A slide carries one cable tie 90 mm to a press, held in this tool; ten a year. The head is 14 long (x), 12 wide (y) and 10 mm high, slides in along x from the +x side and hangs its 60 mm strap down; an M4 ball plunger, 9 mm long, presses it toward -y. From the mount's face (x), the head's middle (y, along the travel) and its underside (z), the mount has 4 mm dowels at y -170 and -115 and M4 threads at y -148 and -124, all at z -56. Fixed plates pass at x -0.5 and 14.5, and a cover at z 11. Stop bolts meet the tool at y -28, z -93 when home, and at y 106, z -24 after the stroke, with up to 294 N; the pressing force passes through the head into the plate behind, and parts slide through every 3 s. After the stroke a clip slides in toward -y, from a fixed plate at x 14.2 on to this tool's +x face, and is pressed into the head.

Ties and clips rub on this tool all day, so it is stainless steel 420: milled soft, hardened in air and ground on both faces. The dowel holes are drilled small and wire-cut to 4.02 mm after hardening, which can stretch the steel by 0.1%: 0.055 mm over the 55 mm between them, and they have only 0.02 mm of play. It is 14 mm thick, like the head, which leaves 0.5 mm to each of the two plates that it passes.

The pocket is 12.4 mm wide and 10.5 mm deep, open at the top. Its mouth flares 0.8 mm a side over 1.5 mm. A 6 mm slot below leaves the strap 66 mm of room. The wall toward +y is 9.6 mm thick and takes the whole plunger.

An arm 15 mm high runs back to the mount, with two dowel holes to place it and two sunk screws. A keel reaches down to the home stop, and the nose's end face meets the other. The home stop acts 37 mm below the arm's middle: 294 x 37 = 10.9 N m, or about 23 MPa at a screw hole. The nose's edge is chamfered, because the clip slides on to that face.

The part in FreeCAD (millimetres):

```python
"""Carrier. The mount's face is x = 0; the head's middle is at y = 253, and its underside at z = 170."""

import math
import FreeCAD as App
import Part
from FreeCAD import Vector

UP = Vector(0, 0, 1)
RIGHT = Vector(1, 0, 0)
LEFT = Vector(-1, 0, 0)
FRONT = Vector(0, -1, 0)
CLEAR = {3: 3.4, 4: 4.5, 5: 5.5, 6: 6.6, 8: 9, 10: 11}
SINK = {3: 6.5, 4: 8, 5: 10, 6: 11, 8: 15}
PRESS = 0.02
HEAD_L = 14
HEAD_W = 12
HEAD_H = 10
WORK_PLAY = 0.4
STRAP_SLOT = 6
STRAP_ROOM = 66
LEDGE = 170  # height of the head's underside
WORK_HEIGHT = LEDGE + HEAD_H / 2
NEST_TOP = LEDGE + HEAD_H + 0.5
NEST_MOUTH = (1.5, 0.8)
TIE_STROKE = 50
TIE_Y = 258
LOAD_Y = TIE_Y + TIE_STROKE
CARRIER_Y = 55
CARRIAGE_H = 24
SLIDE_SEAT = 85
TOOL_SCREWS = (105, 129)
TOOL_DOWELS = (83, 138)
TOOL_SCREW_RISE, TOOL_UNDER_HEAD = 5, 5
NEST_DOWEL = (4, 12)
NEST_DOWEL_HOLE = NEST_DOWEL[0] + PRESS
CARRIER_NOSE = 16
NEST_FLOOR = 10
CARRIER_BODY_Y = 190
TOOL_ARM = 15
NEST_R = 6
STOP_EDGE = 8
CARRIER_KEEL = (225, 240)
CARRIER_HOME_Z = SLIDE_SEAT - STOP_EDGE
PLUNGER = (4, 9)


def block(xs, ys, zs):
    return Part.makeBox(xs[1] - xs[0], ys[1] - ys[0], zs[1] - zs[0], Vector(xs[0], ys[0], zs[0]))


def drilled(spots, way, d, depth):
    return [Part.makeCylinder(d / 2, depth, Vector(*p), way) for p in spots]


def counterbored(spots, way, m, depth, sink=None):
    return drilled(spots, way, CLEAR[m], depth) + drilled(spots, way, SINK[m], sink or m + 0.5)


def prism(axis, corners, span):
    """An outline drawn along "x" (corners are y, z) or "z" (x, y), through corners (u, v) or (u, v, radius)."""
    low, high = sorted(span)
    way = {"x": RIGHT, "z": UP}[axis]

    def place(u, v, w):
        return Vector(w, u, v) if axis == "x" else Vector(u, v, w)

    points = [place(c[0], c[1], low) for c in corners]
    solid = Part.Face(Part.makePolygon(points + points[:1])).extrude(way * (high - low))
    for u, v, r in (c for c in corners if len(c) == 3):
        middle = place(u, v, (low + high) / 2)
        solid = solid.makeFillet(r, [e for e in solid.Edges if e.CenterOfMass.distanceToPoint(middle) < 1e-4])
    return solid


def groove(xs, ys, zs, mouth):
    """A groove along x, which a part enters at xs[1]."""
    (end, inlet), (length, flare) = xs, mouth
    throat = inlet + math.copysign(length, end - inlet)
    return prism("z", [(end, ys[0]), (throat, ys[0]), (inlet, ys[0] - flare), (inlet, ys[1] + flare), (throat, ys[1]), (end, ys[1])], zs)


def strap_slot(y, ledge, thick):
    end = LEDGE - STRAP_ROOM + STRAP_SLOT / 2
    slot = block((0, thick), (y - STRAP_SLOT / 2, y + STRAP_SLOT / 2), (end, ledge))
    return slot.fuse(drilled([(0, y, end)], RIGHT, STRAP_SLOT, thick)).removeSplitter()


def tool_plate(body_y, end, top, thick, under):
    """A nest's plate from x = 0, with a dowelled arm back to its mount and a keel through those corners; gives the plate and the places of its screws."""
    z, tail = SLIDE_SEAT + CARRIAGE_H + TOOL_SCREW_RISE, TOOL_DOWELS[0] - 7
    low, high = z - TOOL_ARM / 2, z + TOOL_ARM / 2
    keel = [(under[0][0], low, NEST_R), *under, (end, under[-1][1])]
    plate = prism("x", [(tail, low), *keel, (end, top), (body_y, top), (body_y, high, NEST_R), (tail, high)], (0, thick))
    plate = plate.cut(drilled([(0, y, z) for y in TOOL_DOWELS], RIGHT, NEST_DOWEL_HOLE, thick))
    return plate, [(y, z) for y in TOOL_SCREWS]


KEEL_Z = LEDGE - STRAP_ROOM - NEST_FLOOR


def make_carrier():
    nest, heel = LOAD_Y - CARRIER_Y, CARRIER_HOME_Z - STOP_EDGE
    nose, (length, flare) = nest + CARRIER_NOSE, NEST_MOUTH
    p, screws = tool_plate(CARRIER_BODY_Y, nose, NEST_TOP, HEAD_L, [*[(y, heel) for y in CARRIER_KEEL], (CARRIER_KEEL[1], KEEL_Z, NEST_R)])
    p = p.cut(groove((0, HEAD_L), (nest - HEAD_W / 2, nest + HEAD_W / 2 + WORK_PLAY), (LEDGE, NEST_TOP), NEST_MOUTH))
    p = p.cut(strap_slot(nest, LEDGE, HEAD_L))
    p = p.cut(prism("z", [(HEAD_L, nose - length), (HEAD_L, nose), (HEAD_L - flare, nose)], (LEDGE, NEST_TOP)))  # the clip slides on to this face
    p = p.cut(drilled([(HEAD_L / 2, nose, WORK_HEIGHT)], FRONT, PLUNGER[0], CARRIER_NOSE))
    p = p.cut(counterbored([(HEAD_L, y, z) for y, z in screws], LEFT, 4, HEAD_L, HEAD_L - TOOL_UNDER_HEAD))
    return p.removeSplitter()


result = make_carrier()
Part.show(result)
```
